A bought power supply has to stand on edge in a narrow case, with a small board on the other side of whatever holds it. Coordinates: x from the case's centreline, y forward from its rear, z from the front plate's lower edge.

- Supply: 215 x 115 x 30, 0.72 kg, mounting face x 57, body toward +x; M4 threads on 150 x 50 round y 179.5, z 79.5.
- Board: back face x 45; M3 holes at y 75 and 145, z 52 and 137.
- Tray: floor z 16.1; M3 holes at x 42, y 83 and 267.
- Two stays lie on top at z 154; their M3 screws come down at x 50, y 83 and 297.
- Cables run along the −x side at z 38 and z 128 and need tying at y 195 and 255.

Keep between y 66 and 315, and below z 160. Worst load is the supply's weight with the case on its side. 600 a year.

An upright wall of 1 mm DC01 steel carries the supply on one face and the board on the other. With the case on its side, 7 N at mid-height gives 7 x 138/4 = 240 N mm. Over a strip 150 mm wide that is 10 MPa, so thicker sheet would only add weight.

A foot bends toward −x, under the board, and two 30 mm tabs at the top meet the stays. They take clinch nuts, so no nut has to be held.

The wall is made on a turret punch, because the punch also forms four bridges, 18 x 4 mm and 3 mm high. A cable tie threads through each, so no clips are needed. Three bends and zinc plating finish it. The supply's holes are 4.8 mm, and the board's four take pressed standoffs.

CAD program (OpenSCAD, mm):

```openscad
// Supply bracket.

$fn = 96;
eps = 0.01;

T = 1;
BEND_R = 1;
FLANGE = 14;
SCREW_IN = 7;
RELIEF = BEND_R + 1.5 * T;
CLEAR_M4 = 4.8;
CLINCH_M3 = 4.2;
H = 146.8;
PLATE_H = 177;
BOTTOM = (PLATE_H - H) / 2;
FLOOR = BOTTOM + T;
LOOM_Z = 38;
WALL_TOP = 154;
WALL_END = 312;
TAB_L = 30;
SUPPLY_WALL_X = 57;
SUPPLY_START = 68;
SUPPLY_FOOT = 15;
SUPPLY_Y = 179.5;
SUPPLY_Z = 79.5;
SUPPLY_HOLES = [150, 50];
BRIDGE = [18, 4, 3];  // length, width, height
BRIDGE_Y = [195, 255];
BRIDGE_Z = [LOOM_Z, 128];  // front loom, fan lead
AUX_BOARD_Y = 150;
AUX_BOARD_Z = 47;
AUX_BOARD_HOLES = [[5, 5], [75, 5], [5, 90], [75, 90]];

WALL_FOOT = [SUPPLY_START + TAB_L / 2, WALL_END - 1.5 * TAB_L];
WALL_TAB = [SUPPLY_START + TAB_L / 2, WALL_END - TAB_L / 2];

function arc(c, r, from, to, n = 24) =
    [for (i = [0 : n]) let (a = from + (to - from) * i / n) c + r * [cos(a), sin(a)]];

// Section of the bent sheet: foot, wall and top flange.
module section() {
    outer = BEND_R + T;
    low = [SUPPLY_WALL_X - outer, FLOOR + outer];
    high = [SUPPLY_WALL_X - outer, WALL_TOP - outer];
    foot_end = SUPPLY_WALL_X - SUPPLY_FOOT - SCREW_IN;
    flange_end = SUPPLY_WALL_X - FLANGE;
    polygon(concat(
        [[foot_end, FLOOR]],
        arc(low, outer, -90, 0),
        arc(high, outer, 0, 90),
        [[flange_end, WALL_TOP], [flange_end, WALL_TOP - T]],
        arc(high, BEND_R, 90, 0),
        arc(low, BEND_R, 0, -90),
        [[foot_end, FLOOR + T]]
    ));
}

// An upright wall with a foot, and a tab under each screw that holds its top.
module wall() {
    gap_start = SUPPLY_START + TAB_L;
    gap_end = WALL_END - TAB_L;
    difference() {
        translate([0, WALL_END, 0])
            rotate([90, 0, 0])
                linear_extrude(WALL_END - SUPPLY_START)
                    section();
        translate([SUPPLY_WALL_X - FLANGE - 1, gap_start, WALL_TOP - RELIEF])
            cube([FLANGE + 2, gap_end - gap_start, RELIEF + 1]);
    }
}

module pierce(d) {
    cylinder(d = d, h = 3 * T, center = true);
}

module pierce_wall(y, z, d) {
    translate([SUPPLY_WALL_X - T / 2, y, z])
        rotate([0, 90, 0])
            pierce(d);
}

module at_bridges() {
    for (z = BRIDGE_Z, y = BRIDGE_Y)
        translate([SUPPLY_WALL_X - T, y, z])
            rotate([0, 0, 90])
                children();
}

module bridge() {
    length = BRIDGE[0];
    width = BRIDGE[1];
    h = BRIDGE[2];
    // The ends run into the sheet by eps.
    arch = [
        [-length / 2 - eps, 0], [-length / 2, 0], [h - length / 2, h],
        [length / 2 - h, h], [length / 2, 0], [length / 2 + eps, 0]
    ];
    linear_extrude(width, center = true)
        polygon(concat(
            [for (p = arch) p - [0, T]],
            [for (i = [len(arch) - 1 : -1 : 0]) arch[i]]
        ));
}

difference() {
    wall();

    for (y = WALL_FOOT)
        translate([SUPPLY_WALL_X - SUPPLY_FOOT, y, FLOOR + T / 2])
            pierce(CLINCH_M3);
    for (y = WALL_TAB)
        translate([SUPPLY_WALL_X - SCREW_IN, y, WALL_TOP - T / 2])
            pierce(CLINCH_M3);

    for (p = AUX_BOARD_HOLES)
        pierce_wall(AUX_BOARD_Y - p[0], AUX_BOARD_Z + p[1], CLINCH_M3);
    for (i = [-1, 1], j = [-1, 1])
        pierce_wall(SUPPLY_Y + i * SUPPLY_HOLES[0] / 2, SUPPLY_Z + j * SUPPLY_HOLES[1] / 2, CLEAR_M4);

    at_bridges()
        cube([BRIDGE[0], 6 * T, BRIDGE[1]], center = true);
}

// bridges for cable ties
at_bridges()
    bridge();
```
